The battery of an underwater vehicle rides in a dry housing. This is its shell, closed by a plug at each end.

Depths are from each end face; angles are seen from astern, with 90° on top.

- Plug rims, 144 mm across, bear on the end faces, 184 mm apart.
- Each plug is 138.9 mm across, with a 140.4 mm step in its first 7 mm. Two O-rings lie 10 to 22 mm deep on a 133.3 mm root and stand 140.2 mm across when free. They seal on 139 mm.
- Lock screws: three M3 at each end, 4.5 mm deep, at 215°, 270° and 325°.
- The stern plug has a 3 mm pin on top, 4.5 mm deep, which must set its angle.
- A battery carrier 138.4 mm across slides through.
- Saddles and straps grip a 144 mm outside.
- Plugs are freed on deck with a flat blade.
- 1.0 MPa from outside, sea water.
- 150 a year.

Pressure from outside makes buckling the main risk, and mass counts afloat. I start from sawn 6061 tube, 144 mm across with a 3 mm wall, and bore it. Against sea water it is then anodised, with the lock screws' seats masked: through them the tube is bonded to the stern plug and its zinc anode.

Between the seals the wall is 2 mm. It buckles at about 2.42 × 69,000 × (2/142)^2.5 / (0.92 × 1.24) = 3.4 MPa, more than three times the working pressure. Keeping the seal diameter all along would add about 80 g.

Each end has a 139 mm seal bore behind a 140.6 mm mouth, 7 mm deep. The free rings pass the lock holes in that mouth without touching their edges, then meet a 3 mm lead-in of 15°.

Two opposite slots in each end, 12 mm wide and 2.5 mm deep, let a twisted blade walk the plug out. At the stern, a notch narrows from 8.2 to 3.2 mm and steers the pin, so the lock holes line up.

The model, in CadQuery:

```python
"""Rear tube. z = 0 is the stern end face, and the tube runs from there toward -z; y is up, and x points to starboard."""

from math import cos, radians, sin, tan
import cadquery as cq

CLEAR = {2: 2.4, 2.5: 2.9, 3: 3.4, 4: 4.5, 5: 5.5, 10: 10.2, 16: 16.2}


def polar(r, angle):
    return r * cos(radians(angle)), r * sin(radians(angle))


HULL_R, TUBE_WALL, BORE_R, SEAL_R = 72, 3, 70, 69.5
REAR_TUBE = (71, 255)
RELIEF_R, RELIEF_L, LEAD_IN_L = 70.3, 7, 3  # the rings pass lock holes and notches in this wider mouth, unsqueezed
PLUG_L = 25
LOCK_Z, LOCK_ANGLES = -4.5, (215, 270, 325)  # in the tube's lower half, where a hex key reaches the screws
PRY_W, PRY_DEPTH, PRY_ANGLE = 12, 2.5, 45  # two opposite slots in each tube end: a blade, twisted there, walks the plug out
KEY_SLOT = 3.2
KEY_MOUTH = 8.2
KEY_DEPTH = 6.4
KEY_TAPER = 60


def radial(r, angle, z):
    return cq.Plane(origin=(*polar(r, angle), z), xDir=(0, 0, 1), normal=(*polar(1, angle), 0))


TUBE_MOUTH = [(RELIEF_R + 0.3, 0), (RELIEF_R, -0.6), (RELIEF_R, -RELIEF_L), (SEAL_R, -RELIEF_L - LEAD_IN_L), (SEAL_R, -PLUG_L), (BORE_R, -PLUG_L - 2)]


def tube(length, pry_angle):
    part = (
        cq.Workplane("XZ")
        .polyline([(HULL_R, 0), *TUBE_MOUTH, *[(r, -length - z) for r, z in TUBE_MOUTH[::-1]], (HULL_R, -length)])
        .close()
        .revolve(360, (0, 0, 0), (0, 1, 0))
    )
    for a in LOCK_ANGLES:
        for z in (LOCK_Z, -length - LOCK_Z):
            part = part.cut(cq.Workplane(radial(HULL_R + 1, a, z)).circle(CLEAR[3] / 2).extrude(-TUBE_WALL - 2))
    for z in (0, -length):
        slot = cq.Workplane("XY").box(3 * HULL_R, PRY_W, 2 * PRY_DEPTH)
        part = part.cut(slot.rotate((0, 0, 0), (0, 0, 1), pry_angle).translate((0, 0, z)))
    return part


taper = (KEY_MOUTH - KEY_SLOT) / 2 / tan(radians(KEY_TAPER / 2))
key_notch = (
    cq.Workplane("XZ")
    .moveTo(KEY_SLOT / 2, -KEY_DEPTH)
    .lineTo(KEY_SLOT / 2, -taper)
    .lineTo(KEY_MOUTH / 2, 0)
    .lineTo(-KEY_MOUTH / 2, 0)
    .lineTo(-KEY_SLOT / 2, -taper)
    .lineTo(-KEY_SLOT / 2, -KEY_DEPTH)
    .close()
    .extrude(-HULL_R - 1)
)

result = tube(REAR_TUBE[1] - REAR_TUBE[0], -PRY_ANGLE).cut(key_notch)
```
